This cover closes the left side of a robot's upper arm, where the cables pass from the shoulder joint to the elbow joint.

All positions are from the shoulder joint's axis, x to the rear and y up along the arm, on the casting's flat seam. The seam's outline runs round an arc of 58.5 mm radius about (0, 300) and one of 61.5 mm about (22, 145). The front flank is hollow, 120 mm radius about (-159, 172); the rear one bulges, 120 mm about (-36, 172). Straight tangents join the arcs. M4 threads: (-51, 290.5), (50, 310), (-32, 148) and (75.5, 163).

A 30 mm cable bundle comes out near (22, 128), is tied at (5, 205) and goes in again at (0, 300). The tie stands 26.5 mm above the seam.

The shoulder's own cover, 75 mm in radius about the datum axis, passes the lower end as the arm swings. Keep within 45 mm of the seam. Expect knocks and scuffs, indoors. 800 a year.

The casting gives the outline, so what is left to settle is depth, edge and screws. The tied bundle needs 26.5 mm. I make the cover 30 mm deep with a 2.5 mm wall, which leaves 1 mm over the tie.

The edge curves over into a flat top about 31 mm in from the outline. The tight spot is the hollow front flank: at the tie the outline is at x = -43 and the bundle's near side at x = -10, 33 mm in and so under the flat.

ABS is tough enough for knocks, and moulding gives the doubly curved edge at no extra work. The four screws sit on 3 mm ledges in pockets 9.5 mm wide. Each pocket runs out through the nearer flank, within 10° of square to the arm, and widens toward the outside. The mould then needs no slides.

The lower end stays 85 mm from the shoulder axis, 10 mm clear of the cover it passes.

CAD program (CadQuery, mm):

```python
"""Left arm cover."""

import math
import cadquery as cq

UPPER_ARM = 300
COVER_WALL, COVER_POCKET = 2.5, 9.5
SEAM_Y = 90
COVER_Y = 120
ARM_TOP_R, ARM_LOBE, ARM_LOBE_R = 58.5, (22, 145), 61.5
ARM_SCREWS = [(-51, 290.5), (50, 310), (-32, 148), (75.5, 163)]
CLEAR = {3: 3.4, 4: 4.5, 5: 5.5, 6: 6.6, 12: 13.5}


def polar(r, angle, centre=(0, 0)):
    return centre[0] + r * math.cos(math.radians(angle)), centre[1] + r * math.sin(math.radians(angle))


def round_circles(circles, height=0):
    """The wire that runs anticlockwise round circles (x, y, r) on their tangents; r < 0 is a hollow."""
    ways = [math.atan2(b[1] - a[1], b[0] - a[0]) - math.asin((b[2] - a[2]) / math.dist(a[:2], b[:2])) for a, b in zip(circles, circles[1:] + circles[:1])]
    touch = lambda c, way: (c[0] + c[2] * math.sin(way), c[1] - c[2] * math.cos(way))
    outline = cq.Workplane("XY", origin=(0, 0, height)).moveTo(*touch(circles[0], ways[-1]))
    for k, c in enumerate(circles):
        come, go = ways[k - 1], ways[k]
        sweep = (go - come) % math.tau if c[2] > 0 else -((come - go) % math.tau)
        outline = outline.threePointArc(touch(c, come + sweep / 2), touch(c, go))
        outline = outline.lineTo(*touch(circles[(k + 1) % len(circles)], go))
    return outline.wire().val()


def stack(circles, levels):
    """A smooth loft through the outline round circles at levels (height, grow)."""
    wires = [round_circles([(x, y, r + grow) for x, y, r in circles], height) for height, grow in levels]
    return cq.Workplane(obj=cq.Solid.makeLoft(wires))


J3 = (0, UPPER_ARM)
ARM_CIRCLES = [(*J3, ARM_TOP_R), (-159, 172, -120), (*ARM_LOBE, ARM_LOBE_R), (-36, 172, 120)]


def crown(height, reach, inset=0):
    """Levels (height, grow) of a cover's edge, which rolls over from its skirt into a flat top."""
    fine = [(math.sin(t) ** 0.8, 1 - math.cos(t) ** 0.62) for t in (k * math.radians(84) / 200 for k in range(201))]
    fine = [((height - inset) * h / fine[-1][0], -inset - (reach - inset) * w / fine[-1][1] - 0.035 * height * h) for h, w in fine]
    run = [0]
    for a, b in zip(fine, fine[1:]):
        run.append(run[-1] + math.dist(a, b))
    return [min(zip(fine, run), key=lambda p: abs(p[1] - run[-1] * k / 9))[0] for k in range(10)]


def screw_pocket(spot, angle, grow=0, low=COVER_WALL + 0.5, high=45):
    """The pocket of a cover's screw at a spot, with the angle at which the pocket opens."""
    r = COVER_POCKET / 2 + grow
    top_r = r + (high - low) * 0.03
    plane = cq.Plane(origin=(*polar(11, angle, spot), low), xDir=(*polar(1, angle), 0), normal=(0, 0, 1))
    return (
        cq.Workplane(plane)
        .slot2D(22 + 2 * r, 2 * r)
        .workplane(offset=high - low)
        .slot2D(22 + 2 * top_r, 2 * top_r)
        .loft(ruled=True)
    )


def screw_pin(spot):
    """The slightly tapered clearance hole of a screw."""
    return (
        cq.Workplane("XY", origin=(*spot, -1))
        .circle(CLEAR[4] / 2 + 0.1)
        .workplane(offset=COVER_WALL + 1.5)
        .circle(CLEAR[4] / 2)
        .loft(ruled=True)
    )


def make_left_arm_cover():
    height = COVER_Y - SEAM_Y
    cover = stack(ARM_CIRCLES, crown(height, 30))
    room = stack(ARM_CIRCLES, crown(height, 30, COVER_WALL))
    screws = list(zip(ARM_SCREWS, (190, 10, 180, 2)))
    for spot, angle in screws:
        cover = cover.cut(screw_pocket(spot, angle))
        room = room.cut(screw_pocket(spot, angle, COVER_WALL - 0.3, -2))
    cover = cover.cut(room)
    for spot, _ in screws:
        cover = cover.cut(screw_pin(spot))
    return cover


result = make_left_arm_cover()
```
